- Fixed foot of a welding robot: it carries the main turning axis and takes in the motors' cables.
- Datum: centre of the underside, z up.
- Stand: four M16 on a 300 mm square; 12 mm dowels, 11 mm proud, at (110, 150) and (−120, −150).
- Reducer: its face lies at z = 227, with a 180 mm pilot and nine M12 threads on a 142 mm circle. Turning parts begin at z = 236.
- Cable pipe under the reducer: 100 mm flange, four M5 on 84 mm, 57 mm bore.
- Connector panel: 200 × 170 mm, upright at y = −150, its middle at z = 113.
- Stop post: 24 mm across, seated 50 mm deep at (−156, 0). It bends at 1 kN m.
- Dog: the turning pin that meets the post, 27 mm across with its buffer. It hangs down to z = 246 at the same radius, and to be renewed it drops 50 mm at (0, 156).
- Loads: 9 kN m tilt, 2,450 N m about z.
- About a metre of slack cable must lie inside.
- 300 per year, in dust and spatter.

A hollow body with a closed deck, a side opening and a heavy boss calls for a cored sand casting. The stop post decides the iron: its 1 kN m alone, without the side force, presses the socket at 6M/(dL²) = 6,000,000 / (24 × 50²) = 100 MPa, as a blow. Ductile iron takes that without cracking.

The body is a cone, 340 mm wide at the foot and 298 at the top, with walls of 15 to 17 mm. Machining leaves less in two places: 5 mm between the room and the bottom of the post's socket, and 6 mm behind the flat in the rim. The post's blow runs along the rim, not toward the room. It is open below, so the core stands firmly and the slack cable has room. The reducer sits on 23 mm of deck and is screwed from underneath. In a crash its worst screw sees 4 × 9,000 / (9 × 0.142) = 28 kN.

The foot is 343 mm square and 22 mm thick, with its bolts outside the cone where a key reaches them. A box on one side carries the panel over a 172 × 130 mm window. The post's boss is 64 mm at the foot and narrows upward with its draft. Seats, pilots and the panel face are milled.

The model, in CadQuery:

```python
"""Base."""

import math
import cadquery as cq

DRAFT = 1.5  # degrees on cast walls
STOCK, PRINT, LEAD_IN = 3, 30, 0.5  # castings' machining stock and core prints; the chamfer of every fit
CUTTER_R = 11  # inside corners of milled seats
PITCH = {5: 0.8, 6: 1, 8: 1.25}  # ISO 261
CLEAR, SINK = {12: 13.5, 16: 17.5}, {12: 20, 16: 26}  # ISO 273, ISO 4762
CORD, GROOVE_W, GROOVE_DEPTH = 2, 2.8, 1.5  # O-rings, squeezed 25%, and their face grooves
O_RINGS = {"J1 carrier": 112, "Pipe": 66}  # bores
GREASE_THREAD = (10, 1)  # the DIN 906 plug of the drain under the deck: thread and pitch
CLAMP_STUD, CLAMP_ENGAGED = 6, 8  # a lined ring on a stud
FOOT_DOWEL, FOOT_DOWEL_HOLE, FOOT_DOWELS = (12, 30, 11), 12.15, [(110, 150), (-120, -150)]  # across, long, proud: they set the base on the pedestal, one way round only
FOOT, FOOT_T, FOOT_CORNER, FOOT_BOLTS, FOOT_SINK = 343, 22, 10, 300, 9
FOOT_PADS, FOOT_PAD_D, JACK_SCREWS = [(-90, -155), (105, -155), (155, 50)], 36, (320, 210)
BASE_H, CONE_FOOT, CONE_TOP = 230, 340, 298
BASE_WALL, DECK_T, WINDOW_W, WINDOW_Z = 11, 26, 172, (48, 178)  # the window lies behind the panel
BOX_W, BOX_H, BOX_FACE = 264, 204, -150
PIPE_BOSS = (108, 8)
EARTH_AT = (62, -76)
BASE_CLAMP_AT = (-8, -92)
MARK_W, MARK_X, MARK_SEAT = 72, -8, (-32, -12, 208, 226)  # the boss above the panel, and the recess in it: x from, x to, z from, z to
BOX_LEDGE = (146, -128, 36)  # the step at the foot of the box: x and y of its corner, z of its top
MASTER_AT, MASTER_PIN, BASE_LEADS_AT = (126, 50), 8, (-46, -92)  # at J1's zero a pin drops through the turret into the base
PANEL_W = 200
PANEL_Z = (28, 198)
PANEL_INSET = 11
BOX_TAPS = [(-112, 52), (112, 52)]
J1_REDUCER_LENGTH, J1_CARRIER, J1_CARRIER_PCD = 75, 180, 142
CARRIER_SCREWS = 9
J1_CARRIER_GRIP = 20
TURRET_Z = 302
PIPE_BORE = 57
PIPE_FLANGE = 100
PIPE_FLANGE_T = 6
PIPE_PCD = 84
PORT_WAY = 6
J1_STOP_R = 156
J1_STOP_BOSS = 64
STOP_PIN = (24, 50, 56)
POST_SET_SCREW = (8, 12)
PIN_FLAT = (140, 194)  # over this flat on the base's rim, at J1 = 90, the dog drops out of its socket: y, z of its foot

J1_CARRIER_Z = TURRET_Z - J1_REDUCER_LENGTH
PIPE_Z = J1_CARRIER_Z - PIPE_FLANGE_T - 5.5
BOX_FRONT, BOX_CORNER = BOX_FACE - STOCK - 6, 16  # as cast, at the foot of its draft
PANEL_LEDGE = FOOT_T + 4  # the milled face ends here, so that the cutters clear the foot's pads
BASE_REACH, CEILING, POST_SET_Z = J1_STOP_R + J1_STOP_BOSS / 2 + 2, BASE_H - DECK_T, BASE_H - STOP_PIN[1] / 2


def level(z):
    return cq.Workplane("XY", origin=(0, 0, z))


def upright(y, z=0):
    return cq.Workplane("XZ", origin=(0, y, z))


def rectangle(u0, u1, v0, v1, radius=0):
    sketch = cq.Sketch().push([((u0 + u1) / 2, (v0 + v1) / 2)]).rect(u1 - u0, v1 - v0).reset()
    return sketch.vertices().fillet(radius).reset() if radius else sketch


def spin(profile, origin=(0, 0, 0)):
    """Revolves a profile of (radius, height) about the upright axis through a point."""
    return cq.Workplane("XZ", origin=origin).polyline(profile).close().revolve(360, (0, 0, 0), (0, 1, 0))


def bore(z, d, depth, at=(0, 0)):
    """A round recess; a fit is H7 and has a lead-in."""
    r = d / 2
    return spin([(0, 0), (r + LEAD_IN, 0), (r, -LEAD_IN), (r, -depth), (0, -depth)], (*at, z))


def groove(z, ring_bore):
    """The face groove of an O-ring of this bore."""
    near, far = (ring_bore + CORD - GROOVE_W) / 2, (ring_bore + CORD + GROOVE_W) / 2
    return level(z).circle(far).circle(near).extrude(-GROOVE_DEPTH)


def stepped(places, first, second):
    """Holes of two diameters, each with its depth along the workplane's normal."""
    a, b = [places.circle(d / 2).extrude(depth) for d, depth in (first, second)]
    return a.union(b)


def tapped(places, size, depth, pitch=None):
    """A blind thread has its core drilled four pitches deeper."""
    pitch = pitch or PITCH[size]
    core_depth = depth + math.copysign(math.ceil(4 * pitch), depth)
    return stepped(places, (size, depth), (round(size - pitch + 0.01, 1), core_depth))


def reamed(places, d, depth):
    return stepped(places, (d, depth), (round(d, 1) - 0.2, depth + math.copysign(0.6, depth)))


# The casting's outside with its stock. It draws upward from its underside.
form = (
    spin([(0, FOOT_T - 1), (CONE_FOOT / 2, FOOT_T - 1), (CONE_TOP / 2, BASE_H + STOCK), (0, BASE_H + STOCK)])
    .intersect(level(0).placeSketch(rectangle(-FOOT, FOOT, BOX_FRONT, FOOT)).extrude(BASE_H + STOCK, taper=DRAFT))
    .union(level(0).placeSketch(rectangle(-BOX_W / 2, BOX_W / 2, BOX_FRONT, 0, BOX_CORNER)).extrude(BOX_H, taper=DRAFT))
    .union(level(0).placeSketch(rectangle(-BOX_LEDGE[0], BOX_LEDGE[0], BOX_LEDGE[1], 0, 8)).extrude(BOX_LEDGE[2], taper=DRAFT))
    .union(level(0).placeSketch(rectangle(MARK_X - MARK_W / 2, MARK_X + MARK_W / 2, BOX_FRONT, 0)).extrude(BASE_H + STOCK, taper=DRAFT))
    .union(level(-STOCK).center(-J1_STOP_R, 0).circle(J1_STOP_BOSS / 2).extrude(BASE_H + 2 * STOCK, taper=DRAFT))
    .union(level(-STOCK).placeSketch(cq.Sketch().rect(FOOT, FOOT).vertices().chamfer(FOOT_CORNER).reset()).extrude(FOOT_T + STOCK, taper=DRAFT))
)
for at in FOOT_PADS:
    form = form.union(level(-STOCK).center(*at).circle(FOOT_PAD_D / 2).extrude(FOOT_T + 2 + STOCK, taper=DRAFT))

# The room inside, with the cable way through the deck and the window behind the panel.
foot, top = CONE_FOOT / 2 - BASE_WALL - 6, CONE_TOP / 2 - BASE_WALL
pipe_boss = cq.Solid.makeCone(
    PIPE_BOSS[0] / 2, PIPE_BOSS[0] / 2 - PIPE_BOSS[1] * math.tan(math.radians(10)), PIPE_BOSS[1],
    cq.Vector(0, 0, CEILING), cq.Vector(0, 0, -1),
)
core = (
    spin([(0, -PRINT), (foot, -PRINT), (foot, FOOT_T), (top, CEILING - 16), (top - 16, CEILING), (0, CEILING)])
    .intersect(level(-PRINT).placeSketch(rectangle(-FOOT, FOOT, BOX_FACE + 16, FOOT)).extrude(CEILING + PRINT))
    .union(
        level(FOOT_T)
        .placeSketch(rectangle(-BOX_W / 2 + BASE_WALL + 6, BOX_W / 2 - BASE_WALL - 6, BOX_FACE + 18, -40, 12))
        .extrude(BOX_H - BASE_WALL - FOOT_T)
    )
    .cut(pipe_boss)
    .union(level(FOOT_T).circle(PIPE_BORE / 2).extrude(BASE_H + PRINT - FOOT_T))
    .union(upright(BOX_FACE + 30).placeSketch(rectangle(-WINDOW_W / 2, WINDOW_W / 2, *WINDOW_Z, 12)).extrude(30 + PRINT))
)

base = form.cut(core)

# underside and top
base = base.cut(level(0).rect(2 * BASE_REACH, 2 * BASE_REACH).extrude(-STOCK - 4))
base = base.cut(level(BASE_H).rect(2 * BASE_REACH, 2 * BASE_REACH).extrude(STOCK + 4))

# panel face, and the recess in the boss
base = base.cut(upright(BOX_FACE).placeSketch(rectangle(-BOX_W / 2 - 12, BOX_W / 2 + 12, PANEL_LEDGE, BASE_H + 24, 12)).extrude(12))
base = base.cut(upright(BOX_FACE + 1).placeSketch(rectangle(*MARK_SEAT, 5.5)).extrude(1))

# pilot of the J1 carrier, seat of the pipe, and their O-rings
base = base.cut(bore(BASE_H, J1_CARRIER, BASE_H - J1_CARRIER_Z))
base = base.cut(bore(J1_CARRIER_Z, PIPE_FLANGE, J1_CARRIER_Z - PIPE_Z))
base = base.cut(groove(J1_CARRIER_Z, O_RINGS["J1 carrier"]))
base = base.cut(groove(PIPE_Z, O_RINGS["Pipe"]))

# pipe screws
base = base.cut(tapped(level(PIPE_Z).polarArray(PIPE_PCD / 2, 45, 360, 4), 5, -11.5))

# earth screw and harness clamp
base = base.cut(tapped(level(CEILING).pushPoints([EARTH_AT]), 6, 11))
base = base.cut(tapped(level(CEILING).pushPoints([BASE_CLAMP_AT]), CLAMP_STUD, CLAMP_ENGAGED + 2))

# carrier screws
base = base.cut(stepped(
    level(CEILING - 1).polarArray(J1_CARRIER_PCD / 2, 0, 360, CARRIER_SCREWS),
    (SINK[12], J1_CARRIER_Z - J1_CARRIER_GRIP - CEILING + 1),
    (CLEAR[12], DECK_T + 1),
))

# foot bolts and jack screws
base = base.cut(stepped(
    level(FOOT_T + 1).rarray(FOOT_BOLTS, FOOT_BOLTS, 2, 2),
    (SINK[16], -FOOT_SINK - 1),
    (CLEAR[16], -FOOT_T - 1),
))
base = base.cut(level(FOOT_T).rarray(*JACK_SCREWS, 2, 2).circle(12 / 2).extrude(-FOOT_T - STOCK))

# J1 stop, and the set screw of the post
base = base.cut(bore(BASE_H, *STOP_PIN[:2], (-J1_STOP_R, 0)))
base = base.cut(
    cq.Workplane("YZ", origin=(-J1_STOP_R - J1_STOP_BOSS / 2, 0, POST_SET_Z))
    .circle(POST_SET_SCREW[0] / 2)
    .extrude((J1_STOP_BOSS - STOP_PIN[0]) / 2 + 1)
)

# flat for the dog
base = base.cut(level(PIN_FLAT[1]).placeSketch(rectangle(-80, 80, PIN_FLAT[0], PIN_FLAT[0] + 24, CUTTER_R)).extrude(BASE_H - PIN_FLAT[1]))

# mastering hole and dowel holes
base = base.cut(reamed(level(BASE_H).pushPoints([(MASTER_AT[1], -MASTER_AT[0])]), MASTER_PIN, -10))
base = base.cut(reamed(level(0).pushPoints(FOOT_DOWELS), FOOT_DOWEL_HOLE, FOOT_DOWEL[2] + 1))

# lead clamp
base = base.cut(tapped(level(CEILING).pushPoints([BASE_LEADS_AT]), CLAMP_STUD, CLAMP_ENGAGED + 2))

# J1 drain: a grease plug's thread, and the narrower way from it to its room
drain = level(CEILING - PIPE_BOSS[1]).pushPoints([(PIPE_PCD / 2, 0)])
base = base.cut(tapped(drain, GREASE_THREAD[0], 10, GREASE_THREAD[1]))
base = base.cut(drain.circle(PORT_WAY / 2).extrude(PIPE_Z - CEILING + PIPE_BOSS[1]))

# panel screws and outside earth screws
panel_screws = upright(BOX_FACE, sum(PANEL_Z) / 2).rarray(PANEL_W - 2 * PANEL_INSET, PANEL_Z[1] - PANEL_Z[0] - 2 * PANEL_INSET, 2, 2)
base = base.cut(tapped(panel_screws, 6, -11))
base = base.cut(tapped(upright(BOX_FACE).pushPoints(BOX_TAPS), 8, -10))

result = base
```
